- Fixed pin on the end of a slide-on battery for an underwater vehicle; a sprung latch catches it when the battery is pushed home.
- Datum: the battery's end face, aluminium, with an M3 thread 5.25 mm deep.
- Latch: a 2.5 mm plate lying between 3.3 and 6.0 mm from the datum, with a 7.8 mm hole. At rest the hole's centre is 2.5 mm to one side of the pin's axis. The latch can move 2.5 mm to bring them in line.
- The latch's spring pushes with 6 to 13 N. The pin must move it aside by itself.
- A cover over the latch has a 7 mm hole for the pin. So has the plate under the latch, which lies between 6 and 9 mm from the datum.
- Pull: 25 N a pin. The pin stands exposed when the battery is off.
- Sea water and sand; 4,000 a year.

The pin has to enter an off-centre hole, push the latch aside and then hook it. Its tip is 1.2 mm across, which finds the hole, and a cone of 30° a side widens to a 6 mm head. That moves the latch 1.6 mm, inside its 2.5 mm travel. The push also presses the latch onto the plate under it. With a friction of 0.2 at both places and about 10 N of spring, each pin needs 10 × 0.88 / (1 - 0.2 × 0.88), or some 11 N of push.

Behind the head, a 2.5 mm neck runs from 3 to 6.2 mm, so the latch drops in with a little play. A 6 mm shoulder seats on the battery, and the M3 thread is relieved beneath it. Round all over, the pin would give a spanner no hold to tighten it, so the shoulder has two flats, 5 mm across, over its full 3 mm of height.

The latch hooks one side of the head only, so the 25 N pull also bends the neck. At worst it acts at the head's rim, 3 mm off the axis: 25 × 3 / 1.53 + 5 = 54 MPa, about a quarter of yield. Knocks matter more: about 40 N sideways at the tip brings the neck to yield, 40 × 8 / 1.53 = 209 MPa. That is the price of a hook this small.

Stainless 316 resists salt and the latch's rubbing. Wet with sea water, it would corrode the battery's aluminium thread, so it goes in with a locking sealant that keeps the water out. It is turned from bar, thread end first, then the two flats are milled and it is passivated.

The part in FreeCAD (millimetres):

```python
"""Barb."""

import FreeCAD as App
import Part
from FreeCAD import Vector

CUP_RECESS = 6
LATCH_PLAY = 0.2
BARB_D = 6
BARB_NECK_D = 2.5
BARB_FLATS = 5  # across the shoulder, for a spanner


def profile(points):
    """A closed outline."""
    return Part.Face(Part.makePolygon([Vector(x, 0, z) for x, z in [*points, points[0]]]))


BARB = [(0, -4.5), (1.1, -4.5), (1.5, -4.1), (1.5, -1.1), (1.15, -1.1), (1.15, 0), (BARB_D / 2, 0), (BARB_D / 2, 3), (BARB_NECK_D / 2, 3),
        *((r, CUP_RECESS + LATCH_PLAY + z) for r, z in ((BARB_NECK_D / 2, 0), (BARB_D / 2, 0), (BARB_D / 2, 0.6), (0.6, 4.8), (0, 4.8)))]

piece = profile(BARB).revolve(Vector(0, 0, 0), Vector(0, 0, 1), 360)
for x in (BARB_FLATS / 2, -BARB_FLATS / 2 - BARB_D):
    piece = piece.cut(Part.makeBox(BARB_D, BARB_D, 8, Vector(x, -BARB_D / 2, -4)))  # runs out past the shoulder, short of the head

result = piece
Part.show(result)
```
